We need 1,000 housings a year for the fixed end of a ball screw. Measure back from the face toward the carriage, and from the screw's axis. A bearing pair, 28 mm across, lies from 1.5 to 17.5 back; only its outer rings may be touched, outside 23 mm. A retainer takes four M4 on a 40 mm circle. Behind the bearings turn a 19 mm hexagon locknut and a coupling 30 mm across, which ends at 67. From above we must reach the locknut's set screw at 26 and clamp screws at 38 and 61, 11 mm off the axis. A motor plate with a 50 mm bore sits at 73, held by M4 at ±32 across, ±7 high. The seat is 48 below: M5 from underneath at 10 and 63, ±22 across; 4 mm dowels at 23/+22 and 50/-22. Channel walls stand 80 mm apart beside the axis, and a cover lies 31 mm above. Thrust peaks at 1,040 N.

Feet, body and side ears keep the same outline over all 73 mm, so I slice it from a 6063-T6 extrusion and machine the foot, the ends and the bores. The ears are 78 mm wide and carry the motor plate's threads, with 1 mm to each channel wall.

From the front, a 28 H7 seat 17.5 mm deep takes the bearings. They stop on a 3 mm web bored to 23, which touches only the outer rings. Peak thrust shears that web with 1,040 / (π x 28 x 3), about 4 MPa. From the rear, a 44 mm cavity gives the coupling 7 mm of air all round, and a 2.5 mm spigot centres the motor plate.

The window on top, 47 x 32, reaches all three screws. Thrust acts 48 mm above the seat, and the long foot keeps the worst screw near 390 N. Between the feet the section is arched, 30 wide and 22 high, which leaves 4 mm under the cavity.

CAD program (CadQuery, mm):

```python
"""Coupling housing."""

import cadquery as cq

PITCH = {3: 0.5, 4: 0.7, 5: 0.8, 6: 1}
RUN_OUT = 3  # pitches drilled beyond a blind thread
LEAD_IN = 0.5  # chamfer on bores and spigots
DIE_R = 0.5  # corners of the extrusions
SLIP = 0.04  # off the diameter of a spigot
DOWEL_DEPTH = 8.5
DOWEL_PRESS_D = 3.98
GUIDE_H = 30
SEAT_Z = 8
AXIS_RISE = 18  # with GUIDE_H, the axis's height over the seat
AXIS_Z = SEAT_Z + GUIDE_H + AXIS_RISE
BEARING_W = 8
FIXED_D = 28
ABUTMENT_D = 23  # touches outer rings only
BODY_W, SHOULDER_H, CROWN_W, CROWN_H, EAR_W, EAR_H = 58, 26, 36, 29, 78, 24
FOOT_H = AXIS_Z - SEAT_Z
ARCH_W, ARCH_H, ARCH_R = 30, 22, 6  # between the housing's feet
HOUSING_L = 73
CAVITY_D, WEB = 44, 3
WINDOW_L, WINDOW_W, WINDOW_R, WINDOW_X, WINDOW_DEPTH = 47, 32, 4.5, -45, 16
SPARE_X, SPARE_Y, SPARE_DEPTH = -11.5, 12, 7  # two spare M4 on top
FOOT_Y, FOOT_DEPTH = 22, 10  # M5 from below
HOUSING_FEET = [(x, side * FOOT_Y) for x in (-10, -63) for side in (-1, 1)]
HOUSING_DOWELS = [(-23, FOOT_Y), (-50, -FOOT_Y)]
EAR_HOLES, EAR_DEPTH = (64, 14), 10  # M4 for the motor plate
SPIGOT_L = 2.5  # centres the motor plate
RETAINER_NOSE, RETAINER_PCD, RETAINER_DEPTH = 2, 40, 8
RETAINER_GAP = 0.5  # off the housing, so that the nose clamps the rings whatever their width
SEAT_DEPTH = RETAINER_NOSE - RETAINER_GAP + 2 * BEARING_W
PILOT_D = 50


def mirrored(half):
    """A whole outline from its right half, listed from the bottom up."""
    return [*half, *[(-u, v) for u, v in reversed(half)]]


def facing_left(x):
    """An end face at x that looks toward the motor."""
    return cq.Workplane(cq.Plane(origin=(x, 0, 0), xDir=(0, -1, 0), normal=(-1, 0, 0)))


def from_below(body, points, z):
    """Points on the underside of a body; the workplane's y runs against the body's."""
    underside = cq.Workplane(cq.Plane(origin=(0, 0, z), xDir=(1, 0, 0), normal=(0, 0, -1)))
    return body.copyWorkplane(underside).pushPoints([(x, -y) for x, y in points])


def tapped_hole(at, size, depth):
    """A blind thread, with the tap drill's run-out under it."""
    return at.cboreHole(size - PITCH[size], size, depth, depth + RUN_OUT * PITCH[size])


def bore(at, diameter, depth, lead=LEAD_IN):
    """A bore with a lead-in chamfer at its mouth."""
    return at.cskHole(diameter, diameter + 2 * lead, 90, depth)


def stepped_outline(foot):
    """The outline of body, ears and crown, down to the foot."""
    return mirrored([
        (BODY_W / 2, -foot), (BODY_W / 2, -EAR_H / 2), (EAR_W / 2, -EAR_H / 2), (EAR_W / 2, EAR_H / 2),
        (BODY_W / 2, EAR_H / 2), (BODY_W / 2, SHOULDER_H), (CROWN_W / 2, SHOULDER_H), (CROWN_W / 2, CROWN_H)])


arch = (
    cq.Workplane("YZ", origin=(0, 0, -FOOT_H))
    .rect(ARCH_W, 2 * ARCH_H)
    .extrude(-HOUSING_L)
    .edges("|X")
    .fillet(ARCH_R)
)

# spigot for the motor plate
spigot = (
    facing_left(-HOUSING_L)
    .circle((PILOT_D - SLIP) / 2)
    .extrude(SPIGOT_L)
    .faces("<X")
    .edges()
    .chamfer(LEAD_IN)
)

window = (
    cq.Workplane("XY", origin=(WINDOW_X, 0, CROWN_H))
    .rect(WINDOW_L, WINDOW_W)
    .extrude(-WINDOW_DEPTH)
    .edges("|Z")
    .fillet(WINDOW_R)
)

housing = (
    cq.Workplane("YZ")
    .polyline(stepped_outline(FOOT_H))
    .close()
    .extrude(-HOUSING_L)
    .edges("|X")
    .edges("not <Z")
    .fillet(DIE_R)
    .cut(arch)
    .union(spigot)
)

# room for coupling and locknut
housing = bore(
    housing.copyWorkplane(facing_left(-HOUSING_L - SPIGOT_L)),
    CAVITY_D,
    HOUSING_L + SPIGOT_L - SEAT_DEPTH - WEB,
)
housing = tapped_hole(housing.copyWorkplane(facing_left(-HOUSING_L)).rarray(*EAR_HOLES, 2, 2), 4, EAR_DEPTH)

# seat of the 7001 pair, 28 H7
right_end = cq.Workplane("YZ")
housing = bore(housing.copyWorkplane(right_end), FIXED_D, SEAT_DEPTH)
housing = housing.copyWorkplane(right_end).hole(ABUTMENT_D)
housing = tapped_hole(
    housing.copyWorkplane(right_end).polarArray(RETAINER_PCD / 2, 45, 360, 4), 4, RETAINER_DEPTH
)

housing = housing.cut(window)
housing = tapped_hole(
    housing.copyWorkplane(cq.Workplane("XY", origin=(0, 0, CROWN_H)))
    .pushPoints([(SPARE_X, -SPARE_Y), (SPARE_X, SPARE_Y)]),
    4,
    SPARE_DEPTH,
)
housing = tapped_hole(from_below(housing, HOUSING_FEET, -FOOT_H), 5, FOOT_DEPTH)
housing = bore(from_below(housing, HOUSING_DOWELS, -FOOT_H), DOWEL_PRESS_D, DOWEL_DEPTH, 0.3)

result = housing
```
